This part hangs from the left upper arm and holds the elbow's drive. Datum: on the elbow's axis, which is y (toward the body); x back, z up.

- Drive: 58 mm across, put in from the body's side. Its mounting face lies at y −26.5, with six M3 on a 50 mm circle and four 4 mm dowels. Its 40 mm flange turns and reaches out to y −33. Its sockets open from y 23 on, and face upward, 30° toward the back.
- Stem from above: axis at x 20, y −3. It is 21 mm thick, with a shoulder at z 45 and below it an 18 mm spigot, 15.5 long, cross-drilled for an M5 at z 38.
- The upper arm's sleeve ends at z 45.6, 54 mm across, and turns about the stem. A 6 mm lead comes down inside it and must get out toward the body.
- The forearm sweeps round outside a 34 mm radius.

Both joints peak at 40 N m. 100 a year.

Between the drive's 29 mm radius and the forearm's 34 there is room for a thin ring only. Milled from 7075, it has a 3 mm wall and ends at y 22, just before the sockets. A 5.5 mm end wall takes the nose screws and dowels, with a 41 mm hole for the flange.

On top sits a 49 mm collar, from z 33 to 45, which closes the sleeve's mouth from below and stops 0.6 mm short of it. It holds the blind 18 mm socket. As the stem stands 20 mm behind the axis, the socket stays clear of the drive's bore.

The spigot is bonded, and an M5 from behind crosses it, its head sunk in the collar. If the screw alone took 40 N m of twist, each side would shear with 40 / 0.018 = 2.2 kN, about 160 MPa. Elbow torque presses the socket's ends with about 56 MPa. A 13 mm notch on the body's side lets the lead out.

CAD program (build123d, mm):

```python
"""Left elbow yoke."""

import math
from dataclasses import dataclass
from build123d import *

ELBOW_AHEAD = 20  # elbow axis ahead of the yaw axis, so that the arm folds to 150 degrees
PITCH = {2: 0.4, 2.5: 0.45, 3: 0.5, 4: 0.7, 5: 0.8, 6: 1, 8: 1.25}
CORE = {2: 1.6, 2.5: 2.05, 3: 2.5, 4: 3.3, 5: 4.2, 6: 5, 8: 6.8}
CLEAR = {2: 2.2, 2.5: 2.9, 3: 3.4, 4: 4.5, 5: 5.5, 6: 6.6, 8: 9}
COUNTERBORE = {3: 6.5, 4: 8, 5: 9.5, 6: 11}
BALL_BEARINGS = {"688": (8, 16, 5), "6800": (10, 19, 5), "6805": (25, 37, 7)}
LEAD_IN = 0.5  # chamfer on every seat, pilot and pin
SLIP = 0.05  # play of a pilot in its bore


@dataclass(frozen=True)
class Drive:
    """One size of joint drive. Its axis is z, the output face lies on z = 0, the sockets open towards +y."""
    name: str
    motor: float  # stator diameter
    stack: float
    winding: float  # overhang of each end winding
    rim: float  # bare rim of the stack
    air_gap: float  # stator bore
    rotor: float  # rotor bore
    slots: int
    torque: tuple  # of the motor: rated, peak
    rpm: int
    amps: float  # phase current at rated torque
    ratio: int
    ring: tuple  # output stage: ring gear diameter, width
    first_ring: float
    cross: tuple  # crossed roller bearing: bore, outside, width, rollers' circle
    bearing: str  # rotor bearings
    nose: float
    barrel: float
    cap: float
    proud: float  # the output face stands this far before the mounting face
    retainer: float
    seal: tuple
    flange: float
    pilot: float
    output_bolts: tuple  # thread, count, circle
    mount_bolts: tuple
    cap_bolts: tuple
    pins: tuple  # carrier pins: diameter, count, circle
    spigot: float  # centres the flange on the carrier
    tie_bolt: int  # draws flange and carrier onto the output bearing: one in each pin, or one in the small size's spigot
    idler: str  # bearing that the cap's stub takes
    notch: tuple  # opening for the plugs: width, distances of the sockets' mouths and of its back from the axis
    grams: tuple  # stator, rotor, ring gear, planet train, sun, outer ring, inner ring

    z_bearing = property(lambda s: -s.proud - s.retainer)
    z_carrier = property(lambda s: s.z_bearing - s.cross[2])
    cheek = property(lambda s: 2.5 if s.motor > 60 else 1.5)
    z_ring = property(lambda s: s.z_carrier - s.cheek)
    z_shield = property(lambda s: s.z_ring - s.ring[1] - 1)
    z_stack = property(lambda s: s.z_shield - s.winding - (3 if s.first_ring < s.rotor else 6))
    z_rotor_end = property(lambda s: s.z_stack - s.stack - (2 if s.motor > 60 else 1))
    z_races = property(lambda s: s.z_shield - s.ring[1] + 1)
    z_board = property(lambda s: s.z_stack - s.stack - s.winding - 0.5)
    z_rim = property(lambda s: s.z_board - BOARD - 2.6)
    z_back = property(lambda s: s.z_board - 10)
    z_ceiling = property(lambda s: s.z_board - BOARD - HEAT_BAR[1] if s.motor > 60 else s.z_back + 2)  # of the cap, over the transistors
    z_neck = property(lambda s: s.z_bearing - 1 - 3.25 * s.mount_bolts[0])  # the housing's waist runs from neck to heel
    z_heel = property(lambda s: (COLLAR_Z if s is LARGE else s.z_rim) + 8)
    z_magnet = property(lambda s: s.z_board + 2)  # 1.1 above the output's encoder chip
    z_disc = property(lambda s: s.z_board + 1.4)  # 0.5 above the rotor's
    z_hub = property(lambda s: s.z_disc + CODE_DISC[2])
    z_boss = property(lambda s: s.z_races - 2 * BALL_BEARINGS[s.bearing][2] - 2)  # the hub's round seat runs from here to the hexagon
    z_hexagon = property(lambda s: s.z_boss - (4 if s.motor > 60 else 2))
    hexagon = property(lambda s: s.shaft - 1.5)
    bridge_y = property(lambda s: 28 - s.motor / 2 if s.motor > 60 else -14)  # the row of transistors
    play = property(lambda s: 0.2 if s.nose > 100 else SLIP)  # the largest seats are milled, not bored
    board = property(lambda s: s.motor + 1.2)
    shield = property(lambda s: math.ceil(s.motor - 2 * s.rim + 1.1))
    shaft = property(lambda s: BALL_BEARINGS[s.bearing][0])
    dowel = property(lambda s: s.output_bolts[0] - 1)
    rated = property(lambda s: math.floor(s.torque[0] * s.ratio * EFFICIENCY))
    peak = property(lambda s: math.floor(s.torque[1] * s.ratio * EFFICIENCY / 5) * 5)


EFFICIENCY = 0.96  # two spur planetary stages
BOARD = 1.6
LARGE = Drive("Large", motor=100, stack=28, winding=6, rim=2.5, air_gap=75, rotor=62, slots=24, torque=(4.5, 12.5), rpm=2900, amps=33, ratio=25,
              ring=(90, 12.5), first_ring=53, cross=(60, 90, 13, 74.2), bearing="6800", nose=108, barrel=108, cap=110, proud=5, retainer=4,
              seal=(80, 85), flange=80, pilot=50, output_bolts=(6, 8, 70), mount_bolts=(4, 8, 99), cap_bolts=(2.5, 4, 105.5), pins=(10, 6, 32),
              spigot=16, tie_bolt=6, idler="6805", notch=(52, 41, 21), grams=(730, 298, 190, 330, 13, 173, 127))
SMALL = Drive("Small", motor=50, stack=14, winding=4, rim=1.6, air_gap=35, rotor=26, slots=18, torque=(0.42, 1.2), rpm=3800, amps=4.4, ratio=36,
              ring=(45, 7.5), first_ring=33, cross=(25, 41, 8, 32.7), bearing="688", nose=58, barrel=58, cap=58, proud=6.5, retainer=3,
              seal=(27, 35), flange=40, pilot=20, output_bolts=(4, 6, 32), mount_bolts=(3, 6, 50), cap_bolts=(2, 3, 54.5), pins=(5, 3, 17),
              spigot=8, tie_bolt=5, idler="6800", notch=(39, 17, 7), grams=(113, 46, 36, 48, 6, 29, 21))
COLLAR_Z = -75
NOSE_DOWEL = (4, 14, 6)  # diameter, length, depth in the housing
HEAT_BAR = (13, 3.5)
CODE_DISC = (14, 30, 2)
YOKE_RING, YOKE_FLAT, YOKE_SPAN = 32, 33, (-32, 22)
YOKE_FLANGE_Y, ELBOW_SHIFT = -33, 3
STEM_SPIGOT = 18
CROSS_SCREW = 5
SOCKET_FLOOR, SOCKET_TOP, SOCKET_SCREW = 29.5, 45, (38, 14.5)  # from the yoke's axis; the cross screw's height, and its seat from the stem's axis
ELBOW_COLLAR = 49
LEAD_NOTCH = 13


@dataclass(frozen=True)
class HoleNote:
    """One line of a piece's hole table."""
    kind: str
    at: tuple
    out: tuple
    d: float
    depth: float
    through: bool


HOLE_TABLE = []


def sin(degrees):
    return math.sin(math.radians(degrees))


def cos(degrees):
    return math.cos(math.radians(degrees))


def polar(radius, degrees, centre=(0, 0)):
    return centre[0] + radius * cos(degrees), centre[1] + radius * sin(degrees)


def circle_of(bolts, centre=(0, 0)):
    """The holes of a bolt circle, which straddle +y."""
    _, count, circle = bolts
    return [polar(circle / 2, 90 + (k + 0.5) * 360 / count, centre) for k in range(count)]


def on(axis, level, points):
    """Points of a face square to an axis, from their other two coordinates."""
    return [{"x": (level, a, b), "y": (a, level, b), "z": (a, b, level)}[axis] for a, b in points]


def facing(points, out):
    return [Plane(p, z_dir=out).location for p in points]


X, Y, Z = Vector(1, 0, 0), Vector(0, 1, 0), Vector(0, 0, 1)


def holes(kind, points, out, d, depth, through=False):
    """Holes from a face that looks along out. kind: drill, flat (counterbore), plunge (with an end mill), sink (countersink for thread d), tap, ream, locate (reamed, with a lead-in) or bore."""
    if not points:
        return
    HOLE_TABLE.extend(HoleNote(kind, tuple(p), tuple(out), d, depth, through) for p in points)
    profile = [(d / 2, 0), (d / 2, -depth)]
    if kind == "tap" and not through:
        profile += [(CORE[d] / 2, -depth), (CORE[d] / 2, -depth - 2 * PITCH[d])]
    elif kind == "sink":
        profile = [(1.12 * d + 0.03, 0), (CLEAR[d] / 2, CLEAR[d] / 2 - 1.12 * d - 0.03), (CLEAR[d] / 2, -depth)]
    elif kind in ("locate", "bore"):
        profile = [(d / 2 + LEAD_IN, 0), (d / 2, -LEAD_IN), (d / 2, -depth)]
    cutter = Solid.revolve(half_section([(0, 0), *profile, (0, profile[-1][1])]), 360, Axis.Z)
    with Locations(*facing(points, out)):
        add(cutter, mode=Mode.SUBTRACT)


def half_section(profile):
    """The face in XZ through (radius, z) corners; a third number chamfers that corner."""
    points = []
    for before, corner, after in zip(profile[-1:] + profile, profile, profile[1:] + profile[:1]):
        here = Vector(corner[0], 0, corner[1])
        ways = [(Vector(p[0], 0, p[1]) - here).normalized() for p in (before, after)]
        points += [here + way * corner[2] for way in ways] if len(corner) > 2 else [here]
    return Face(Wire.make_polygon(points))


def outline(corners):
    """A sketch through (x, y, corner radius)."""
    with BuildSketch(mode=Mode.PRIVATE) as sketch:
        area = sum(a[0] * b[1] - b[0] * a[1] for a, b in zip(corners, corners[1:] + corners[:1]))
        Polygon(*[c[:2] for c in corners][::1 if area > 0 else -1], align=None)
        for x, y, radius in corners:
            if radius:
                fillet(sketch.vertices().sort_by_distance((x, y, 0))[0], radius)
    return sketch.sketch


def lobed(circles):
    """A sketch whose straight sides run anticlockwise from circle to circle (x, y, radius); a negative radius is a hollow."""
    touch = []
    for (ax, ay, ar), (bx, by, br) in zip(circles, circles[1:] + circles[:1]):
        normal = math.degrees(math.atan2(by - ay, bx - ax) - math.acos((ar - br) / math.hypot(bx - ax, by - ay)))
        touch.append((normal, polar(ar, normal, (ax, ay)), polar(br, normal, (bx, by))))
    edges = []
    for (x, y, r), (came, _, start), (goes, end, onward) in zip(circles, touch[-1:] + touch, touch):
        turn = (goes - came) % 360 if r > 0 else -((came - goes) % 360)
        edges += [Edge.make_three_point_arc(start, polar(r, came + turn / 2, (x, y)), end), Edge.make_line(end, onward)]
    return Face(Wire(edges))


def disc(d, centre=(0, 0)):
    return Face(Wire.make_circle(d / 2, Plane((*centre, 0))))


def oblong(a0, a1, b0, b1, radius=0.0):
    return outline([(a0, b0, radius), (a1, b0, radius), (a1, b1, radius), (a0, b1, radius)])


def prism(sketch, axis, start, end, mode=Mode.ADD):
    """Extrudes a sketch along an axis; the sketch's coordinates are the other two, in their order."""
    plane, way = {"x": (Plane.YZ.offset(start), X), "y": (Plane.XZ.offset(-start), Y), "z": (Plane.XY.offset(start), Z)}[axis]
    return extrude(plane * sketch, amount=end - start, dir=way, mode=mode)


def cut(sketch, axis, start, end):
    prism(sketch, axis, start, end, Mode.SUBTRACT)


def frame(origin, z, y):
    """A place whose own z and y point as given."""
    return Plane(origin, x_dir=Vector(y).cross(Vector(z)), z_dir=z).location


def travelled(at, v):
    return (at * Pos(*v)).position


def spots(at, level, points):
    """Points of a drive's face, in the coordinates of the piece that it is fitted to."""
    return [tuple(travelled(at, p)) for p in on("z", level, points)]


def axis_of(at):
    return travelled(at, Z) - at.position


def handed(part, side):
    return part if side > 0 else mirror(part, Plane.YZ)


def nose_dowels(s):
    """They take a drive's reaction torque into its mounting plate."""
    return [polar(s.mount_bolts[2] / 2, angle) for angle in ((30, 150, 210, 330) if s is SMALL else (0, 180))]


def nose_holes(s, seat, plate):
    holes("sink", spots(seat, plate - s.proud, circle_of(s.mount_bolts)), axis_of(seat), s.mount_bolts[0], plate, True)
    holes("drill", spots(seat, plate - s.proud, nose_dowels(s)), axis_of(seat), NOSE_DOWEL[0] + SLIP, plate, True)


ELBOW_SEAT = frame((0, YOKE_FLANGE_Y, 0), -Y, (sin(30), 0, cos(30)))
ELBOW_STEM = (ELBOW_AHEAD, -ELBOW_SHIFT)


def make_arm_yoke(seat, centre, boss, out):
    """A ring round one drive, with a socket for the stem from the drive before. The cross screw goes in from out."""
    height, head = SOCKET_SCREW
    crossing = lambda reach: [tuple(Vector(*centre, height) + out * reach)]

    def flank(way):
        """The ring runs up to the boss in a hollow, or straight where the boss overhangs it."""
        edge = centre[0] + way * boss / 2
        if abs(edge) > YOKE_RING:
            return edge, YOKE_FLAT - 0.5, 0.5
        return edge + way * 9, math.sqrt((YOKE_RING + 9) ** 2 - (edge + way * 9) ** 2), -8.5

    with BuildPart() as yoke:
        prism(lobed([(0, 0, YOKE_RING), flank(1), (centre[0], SOCKET_TOP, boss / 2 + 0.5), flank(-1)]) & oblong(-50, 50, -50, YOKE_FLAT), "y", *YOKE_SPAN)
        prism(disc(boss, centre), "z", YOKE_FLAT, SOCKET_TOP)
        holes("bore", [(0, YOKE_SPAN[1], 0)], Y, SMALL.nose, YOKE_SPAN[1] - YOKE_FLANGE_Y - SMALL.proud)
        cut(disc(SMALL.flange + 1), "y", *YOKE_SPAN)
        nose_holes(SMALL, seat, SMALL.proud - 1)
        holes("locate", [(*centre, SOCKET_TOP)], Z, STEM_SPIGOT, SOCKET_TOP - SOCKET_FLOOR + (0.5 if centre[0] else 3), not centre[0])
        holes("flat", crossing(boss / 2), out, COUNTERBORE[CROSS_SCREW], boss / 2 - head)
        holes("drill", crossing(head), out, CROSS_SCREW + 0.2, head - 8, True)
        holes("tap", crossing(head), out, CROSS_SCREW, head + 17, boss < 34)
    return yoke.part


side = 1

x, y = ELBOW_STEM
with BuildPart() as yoke:
    add(make_arm_yoke(ELBOW_SEAT, ELBOW_STEM, ELBOW_COLLAR, X))
    corners = [(way * YOKE_RING, side_y, 1) for way, side_y in zip((1, -1, -1, 1), (YOKE_SPAN[1], YOKE_SPAN[1], YOKE_SPAN[0], YOKE_SPAN[0]))]
    prism(lobed([(x, y, ELBOW_COLLAR / 2 + 1), *corners]), "z", -40, 50, Mode.INTERSECT)  # the point of the elbow is rounded
    cut(lobed([(x, y + reach, LEAD_NOTCH / 2) for reach in (20, 40)]), "z", YOKE_FLAT, SOCKET_TOP)  # the lead comes out here

result = handed(yoke.part, side)
```
